Pupils push a felt pen into a plotter's arm from above and pull it out again, without tools. This piece grips the pen under the arm's flat end. Positions are from the wrist axis, x along the arm.

- Pen: hexagonal, 7.2 mm over flats, 8 mm over corners, upright at (12, 0). Round pens of 7 to 8 mm should fit too.
- It must not slip at 5 N along its axis, and should go in with no more than 20 N.
- Two M3 × 8 screws come down through the arm, 2 mm thick, at (9.3, −8.2) and (17.3, −8.2).
- An M3 nut, 5.5 mm over flats and 2.4 mm high, sits under the arm on the wrist axis and must stay free.
- Room behind the wrist: 25 mm.
- The pen may stay in for weeks.
- 1,000 a year; no moulds.

The grip has to come from the piece's own spring, so it is a hairpin of acetal, which bends far without cracking and creeps little for a plastic. Its bow runs back around the wrist nut, which gives it length to flex. The bow tapers, so the stress is spread evenly.

One side is a 120° vee that takes two flats of the hexagon or a round barrel. The other is a jaw cut 1.3 mm closer than the pen. At an estimated 13.3 N/mm it presses with 17.3 N. The two vee faces carry 20 N together, so at a friction of 0.3 the hold is 0.3 × 37.3 = 11.2 N.

That is the hold when fresh. Kept bent for weeks, acetal loses about half its force, so a pen left in slips at about 5.6 N, which still meets the 5 N. A 6 mm sheet with the jaw 1.1 mm closer than the pen would hold 7 N fresh but only 3.5 N after weeks, 1.5 N too little.

The stronger jaw needs a slender funnel. At 35° the hexagonal pen goes in with 17.3 × tan(17.5° + 16.7°) on the jaw and 0.3 × 20 on the vee, about 18 N; a 60° funnel would take 24 N, over the 20 N. Hold and entry are both met from 12 to 15 N/mm, so the stiffness is to be measured on the first piece. Round pens fit too, but the forces are set for the hexagonal one: an 8 mm round pen goes in with about 24 N, and a 7 mm one left in for weeks slips at about 3 N.

The outline is laser-cut from 8 mm sheet and tapped right through; the M3 × 8 screws use 6 mm of that thread below the arm. A 35° funnel, 8.4 mm wide at the top and cut mostly into the jaw, lets the pen open the clamp as it enters.

The model, in CadQuery:

```python
"""Pen clamp."""

import math
import cadquery as cq

M3 = 3
PEN_OFFSET = 12
HEAD_SIDE, HEAD_START, HEAD_END = -11.5, 6, 20.5  # from the wrist
CLAMP_T, CLAMP_HOLES = 8, [(9.3, -8.2), (17.3, -8.2)]  # thick enough to hold a pen when half the spring force has crept away
PEN_D, PEN_FLATS = 8, 7.2
VEE_ANGLE, VEE_RELIEF = 120, 0.6  # the seat takes two flats of a hexagonal pen, or a round one of 7 to 8
PEN_GRIP, JAW_LEAN = 1.3, 4.7  # how far the pen springs the jaw open, and the angle that it turns through
FUNNEL_D, FUNNEL_Y, FUNNEL_ANGLE = 8.4, 0.5, 35  # the pen's lead-in, mostly on the jaw


def rounded(*corners):
    """An outline through corners (x, y), or (x, y, radius) where they are rounded."""
    points = [corner[:2] for corner in corners]
    outline = cq.Sketch().polygon(points + points[:1])
    for x, y, radius in (corner for corner in corners if len(corner) == 3):
        outline = outline.reset().vertices(cq.selectors.NearestToPointSelector((x, y, 0))).fillet(radius)
    return outline.reset()


def pen_clamp_outline():
    """From the wrist: a hairpin round the wrist's nut, whose jaw on the side of +y springs the pen into a vee."""
    half = math.radians(VEE_ANGLE / 2)
    root = -PEN_FLATS / 2 / math.sin(half)
    vee = lambda x: root + abs(x - PEN_OFFSET) / math.tan(half)
    jaw = lambda x: PEN_D / 2 - PEN_GRIP - (x - PEN_OFFSET) * math.tan(math.radians(JAW_LEAN))
    window = [(5.6, -8.4, 1), (-8.2, 0.8, 4), (1, 6, 4)]  # it tapers the bow, for an even stress
    outline = rounded((-16, 0.8, 7), (HEAD_START, HEAD_SIDE, 2), (HEAD_END, HEAD_SIDE, 2.5), (HEAD_END, vee(HEAD_END), 1),
                      (PEN_OFFSET, root), (HEAD_START, vee(HEAD_START), 0.8), *window,
                      (8.5, jaw(8.5), 3), (17.5, jaw(17.5), 1), (HEAD_END + 0.5, 9, 1), (2, 11, 6))
    return outline.push([(PEN_OFFSET, root)]).circle(VEE_RELIEF, mode="s").reset()


def make_pen_clamp():
    return (
        cq.Workplane("XY")
        .placeSketch(pen_clamp_outline())
        .extrude(CLAMP_T)
        .faces(">Z")
        .workplane(origin=(0, 0, CLAMP_T))
        .pushPoints(CLAMP_HOLES)
        .hole(M3)
        .pushPoints([(PEN_OFFSET, FUNNEL_Y)])
        .cskHole(2, FUNNEL_D, FUNNEL_ANGLE, depth=CLAMP_T)
    )


result = make_pen_clamp()
```
